The cabinet of a benchtop spin coater is open at left and right, and this part closes either side: it keeps spilled acetone out and purge nitrogen in, comes off for service, and must be earthed through an M4 ring terminal inside, 262 mm forward and 110 mm up from the profile's bottom rear corner. From that corner the floor runs 496 mm forward, the rear wall stands upright and the front wall leans back 12°, both 255 mm high; M5 threads lie in one plane at (forward, up) 56/13, 440/13, 13/56, 13/199, 441/197.5 and 472/52 mm in the bent walls' flanges, and at 102/260, 232/260 and 362/260 mm in the deck. The deck's eave overhangs that plane by 6 mm, with its underside 269 mm up, and 400 covers are needed a year.

All nine threads lie in one plane, so a flat sheet does the job and the laser makes it without a bend. I choose 2 mm 304 stainless. Acetone would lift paint, and this needs none, which also leaves bare metal for the earth connection. A cover weighs about 2 kg.

The top edge ends at 268.5 mm, 0.5 mm under the eave. It overlaps the joint between walls and deck by 13.5 mm, and the eave still stands 4 mm beyond the sheet, so a spill drips off outside it.

The holes are 6.6 mm for M5 screws. That leaves 0.8 mm all round, because six threads sit in bent flanges and three in the deck, and their errors add up.

One 4 mm hole takes a pressed-in earth stud. The stud can go in from either face, so a single shape serves left and right. The corners are rounded to 4 mm.

CAD program (FreeCAD, mm):

```python
"""Side cover; x runs rearward and y up, from an origin on the bottom edge's line, 232 mm forward of the bottom rear corner."""

import math

import FreeCAD as App
import Part
from FreeCAD import Vector

M4 = (4, 0.7, 12, 3.3, 15)
HEIGHT = 255
FRONT_Y = -210
REAR_Y = 232
SLOPE = 12
SHEET = 2
BEND_R = 2
FLANGE = 24
FLANGE_HOLE = 13
FLANGE_END = 42
CLEAR = {3: 3.4, 4: 4.5, 5: 5.5, 6: 6.6}
COVER_SCREW_IN = 14
TOE_Y = FRONT_Y - HEIGHT * math.tan(math.radians(SLOPE))
PROFILE = [Vector(*p) for p in [(FRONT_Y + FLANGE, HEIGHT), (FRONT_Y, HEIGHT), (TOE_Y, 0), (REAR_Y, 0), (REAR_Y, HEIGHT), (REAR_Y - FLANGE, HEIGHT)]]
LENGTHS = [(b - a).Length for a, b in zip(PROFILE, PROFILE[1:])]
WALLS = [
    App.Placement(a, App.Rotation(Vector(0, 0, 1), math.degrees(math.atan2(b.y - a.y, b.x - a.x))))
    for a, b in zip(PROFILE, PROFILE[1:])
]  # outer faces, x along the wall, y inward
FRONT, FLOOR, REAR = 1, 2, 3
COVER_SCREWS = {k: [FLANGE_END + COVER_SCREW_IN, LENGTHS[k] - FLANGE_END - COVER_SCREW_IN] for k in (FRONT, FLOOR, REAR)}
REBATE_H = 14
EDGE_SCREWS = (-130, 0, 130)
EDGE_SCREW_H = 5
COVER_EARTH = Vector(-30, 110, 0)
COVER_HOLES = [WALLS[wall].multVec(Vector(y, FLANGE_HOLE, 0)) for wall in COVER_SCREWS for y in COVER_SCREWS[wall]]

tuck = REBATE_H - 0.5
corners = [
    Vector(FRONT_Y + tuck * math.tan(math.radians(SLOPE)), HEIGHT + tuck, 0),
    *PROFILE[2:4],
    Vector(REAR_Y, HEIGHT + tuck, 0),
]
flat = Part.Face(Part.makePolygon(corners + corners[:1]))
cover = flat.extrude(Vector(0, 0, SHEET))
cover = cover.makeFillet(BEND_R + SHEET, [e for e in cover.Edges if e.BoundBox.ZLength > SHEET / 2])

screws = COVER_HOLES + [Vector(y, HEIGHT + EDGE_SCREW_H, 0) for y in EDGE_SCREWS]
holes = [Part.makeCylinder(CLEAR[6] / 2, SHEET + 2, p - Vector(0, 0, 1)) for p in screws]
holes.append(Part.makeCylinder(M4[0] / 2, SHEET + 2, COVER_EARTH - Vector(0, 0, 1)))
cover = cover.cut(holes)

result = cover
Part.show(result)
```
